The owner of a window cleaning robot pulls the cloths off by hand to wash them; this ring holds one cloth in shape and fixes it to a turning wheel. Heights count from the wheel's foot: the wheel's rim is 118 mm across there, drafted 1° inward going up, with a lead-in 2.2 mm high that leaves a flat foot from radius 56.6 to 58.1 mm, and has six pockets at 60°, each 10.5 mm wide, with a 45° ledge about 8.5 mm up that reaches in to radius 58.1 mm. The cloth is 3 mm thick, lies against the glass 5 mm below the foot, wraps the ring's edge to make a pad 147 mm across, and closes in a 122 mm neck at height 5 to 8. The ring passes 2 N m and 33 N of pressing force, lets air through its middle and lives with water and detergent, at 100,000 a year.

Snaps that are worked at every wash, in water and detergent, point to polypropylene. It is moulded without slides: a slot under each lug lets the tool form its catch.

A flange 141 mm across carries the cloth. It is 1.6 mm thick, with a raised edge and twelve ribs to keep it flat under the pressing force. Its 111 mm bore leaves the middle open to air and still gives the wheel's foot a land to seal on.

A collar fits round the rim with 0.3 mm of play near the foot and flares at its mouth to find the wheel. Slits free six tongues in it, each with a 10 mm wide lug. The lugs spring out 0.7 mm to pass the rim, which strains the tongue by roughly 1.5 x 1.3 x 0.7/9.5² = 1.5 %. Their catches slope at 45°, so a firm pull frees them. They also drive the ring: 2 N m at 58 mm is 6 N a lug.

The model, in CadQuery:

```python
"""Cloth ring. The glass is z = 0; the wheel's foot is at z = 5 (WHEEL_Z)."""

import math
import cadquery as cq

DRAFT = 1
RIB_DRAFT = 0.6
SHUT_OFF = 3                    # lean of edges at which the mould's halves meet
ROOT_R = 0.5                    # fillet at the collar's outer foot
WHEEL_Z = 5
PAD_R = 73.5
PAD_H = 13
CLOTH_T = 3
WHEEL_R = 59
WHEEL_STEP_R = 48
RING_LEAD = 0.6
LUGS, LUG_W, LUG_Z, LUG_R = 6, 10, 14.2, 58.25      # snap lugs of the ring
RING_BORE_R, RING_COLLAR_R, RING_TOP, RING_RIBS = 55.5, WHEEL_R + 0.2, 17.6, 12


def lean(height, angle=DRAFT):
    """How far a drafted face moves in over that height."""
    return abs(height) * math.tan(math.radians(angle))


def turned(corners):
    """A body turned about z from corners (r, z), or (r, z, radius) where one is rounded."""
    outline = cq.Sketch().polygon([c[:2] for c in corners + corners[:1]])
    for u, v, radius in (c for c in corners if len(c) == 3):
        outline = outline.vertices(cq.selectors.NearestToPointSelector((u, v, 0))).fillet(radius).reset()
    return cq.Workplane("XZ").placeSketch(outline).revolve(360, (0, 0, 0), (0, 1, 0))


def rib(start, end, root, tip, thick, draft=RIB_DRAFT):
    """A straight drafted rib along x, thick at its root."""
    return (
        cq.Workplane("XY", origin=((start + end) / 2, 0, root))
        .rect(end - start, thick)
        .extrude(tip - root, taper=draft)
    )


def slit(side):
    """The slit beside a lug's tongue, narrower towards the foot."""
    length, width, narrowing = 5, 1.8, 2 * lean(RING_TOP - WHEEL_Z)
    return (
        cq.Workplane("XY", origin=(RING_COLLAR_R + 0.5, side * (LUG_W / 2 + 0.9), RING_TOP))
        .rect(length, width)
        .workplane(offset=WHEEL_Z - RING_TOP)
        .rect(length - narrowing, width - narrowing)
        .loft()
    )


def ring_slot():
    """The slot under one lug, through which the mould forms its catch."""
    slot = turned([(LUG_R - 0.7, CLOTH_T), (RING_COLLAR_R + 0.15, CLOTH_T),
                   (RING_COLLAR_R, LUG_Z - RING_COLLAR_R + LUG_R), (LUG_R - 0.1, LUG_Z + 0.1)])
    return slot.intersect(rib(WHEEL_STEP_R, PAD_R, CLOTH_T, RING_TOP,
                              LUG_W + 2 * lean(LUG_Z + 0.2 - CLOTH_T, SHUT_OFF), SHUT_OFF))


edge, middle, collar = PAD_R - CLOTH_T, PAD_H / 2, RING_COLLAR_R
ring = turned([(RING_BORE_R, CLOTH_T), (edge, CLOTH_T, 3.4), (edge, middle), (edge - 1.6, middle),
               (edge - 1.6, CLOTH_T + 1.6, 1.8), (collar + 1.4, CLOTH_T + 1.6, ROOT_R),
               (collar + 1.25, RING_TOP), (collar + 0.15, RING_TOP), (collar, WHEEL_Z), (RING_BORE_R, WHEEL_Z)])
stiffener = rib(collar + 0.7, edge - 3.5, CLOTH_T + 1.2, PAD_H - CLOTH_T, 1.2)
for i in range(RING_RIBS):
    ring = ring.union(stiffener.rotate((0, 0, 0), (0, 0, 1), (i + 0.5) * 360 / RING_RIBS))

# Six lugs, each on a tongue between two slits
lug = turned([(collar + 0.6, WHEEL_Z), (collar + 0.6, RING_TOP), (collar + 0.1, RING_TOP),
              (LUG_R, LUG_Z + 0.5), (LUG_R, WHEEL_Z)])
lug = lug.intersect(
    cq.Workplane("XY", origin=(WHEEL_R, 0, 0)).box(LUG_W, LUG_W, RING_TOP, centered=(True, True, False))
)
angles = [i * 360 / LUGS for i in range(LUGS)]
for angle in angles:
    ring = ring.union(lug.rotate((0, 0, 0), (0, 0, 1), angle))
for tool in (ring_slot(), slit(1), slit(-1)):
    for angle in angles:
        ring = ring.cut(tool.rotate((0, 0, 0), (0, 0, 1), angle))

# Collar and tongues flare at the mouth
mouth = collar + 0.15 + RING_LEAD
ring = ring.cut(cq.Workplane(obj=cq.Solid.makeCone(mouth - 1.5, mouth, 1.5, pnt=cq.Vector(0, 0, RING_TOP - 1.5))))

result = ring
```
